Cross member that carries a robot mower's two front casters and its bumper, and rocks about its middle. Datum: the middle of its underside; x sideways, in mm.
- Upright caster sleeves, 55 across, at x ±355, welded on. A bent brace 48 wide runs from each sleeve to the top at about ±260.
- A pivot pad, 96 × 32, is welded on top in the middle.
- Bumper arms, 30 wide and 15 high, are welded to the front at ±140, flush with the underside, with a 4 mm gusset on each side.
- Below: an apron plate with M5 screws at ±70, ±105 and ±140, and sensors with M3 screws at ±299, 6 each side of the centre line.
- Sensor leads run along the back.
- Loads: 950 N down in the middle, carried at the sleeves; 134 N m about the upright axis from a corner blow.
- Wet grass; 400 a year.

The sleeves, braces, pad, arms and gussets are all welded on, so a plain steel box section is the shortest way: S235, 40 × 25 × 2.5 mm, sawn to length and coated after welding.

Held at the sleeves, the middle sees 950 × 710 / 4 = 169 N m. With a section modulus of 2170 mm³ that is 78 MPa. The corner blow bends it the other way, where the box is 40 mm deep, and adds 134 / 2.87 = 47 MPa. Both together are about half of the yield strength.

The ends are coped to 55.2 mm, so each sleeve beds into the tube and the weld runs round it.

A thin wall gives an M5 screw little thread, so the apron's six holes are 7 mm, for rivet nuts. The light sensors use M3 threads cut in the wall. Four 5 mm holes in the back take lead clips, and two 4 mm holes below drain the tube.

CAD program (CadQuery, mm):

```python
"""Beam."""

import cadquery as cq

SIDES = (1, -1)
BEAM_Y = -854
BEAM = (40, 25, 2.5)
CASTER_X = 355
BEAM_CORNER = 4
SLEEVE_D = 55
SENSOR_X = CASTER_X - 47
SENSOR_SCREWS = [(-9, 6), (-9, -6)]
LEAD_CLIPS = (150, 250)
LEAD_PEG = 5
ARM_X = 140
RIVET_NUT_D = 7
APRON_SCREWS = [(ARM_X + 10, -963), (ARM_X, -926), (ARM_X, -892), (ARM_X, BEAM_Y), (105, BEAM_Y), (70, BEAM_Y)]  # x and y on the mower; only those at BEAM_Y go into the beam

BEAM_END = CASTER_X - 19.5

w, h, wall = BEAM
bore = (
    cq.Workplane("XY", origin=(0, 0, wall))
    .box(2 * BEAM_END, w - 2 * wall, h - 2 * wall, centered=(True, True, False))
    .edges("|X")
    .fillet(BEAM_CORNER - wall)
)
beam = (
    cq.Workplane("XY")
    .box(2 * BEAM_END, w, h, centered=(True, True, False))
    .edges("|X")
    .fillet(BEAM_CORNER)
    .cut(bore)
)

floor = cq.Workplane("XY")
beam = (
    beam.copyWorkplane(floor)
    .pushPoints([(s * CASTER_X, 0) for s in SIDES])
    .circle((SLEEVE_D + 0.2) / 2)
    .cutBlind(h)
    .copyWorkplane(floor)
    .pushPoints([(s * x, 0) for s in SIDES for x, y in APRON_SCREWS if y == BEAM_Y])
    .circle(RIVET_NUT_D / 2)
    .cutBlind(wall)
    # these two drain it
    .copyWorkplane(floor)
    .pushPoints([(s * 220, 0) for s in SIDES])
    .circle(4 / 2)
    .cutBlind(wall)
    .copyWorkplane(floor)
    .pushPoints([(s * (SENSOR_X + x), y) for s in SIDES for x, y in SENSOR_SCREWS])
    .circle(3 / 2)
    .cutBlind(wall)
    .copyWorkplane(cq.Workplane("XZ", origin=(0, w / 2, h / 2)))
    .pushPoints([(s * x, 0) for s in SIDES for x in LEAD_CLIPS])
    .circle(LEAD_PEG / 2)
    .cutBlind(wall)
)

result = beam
```
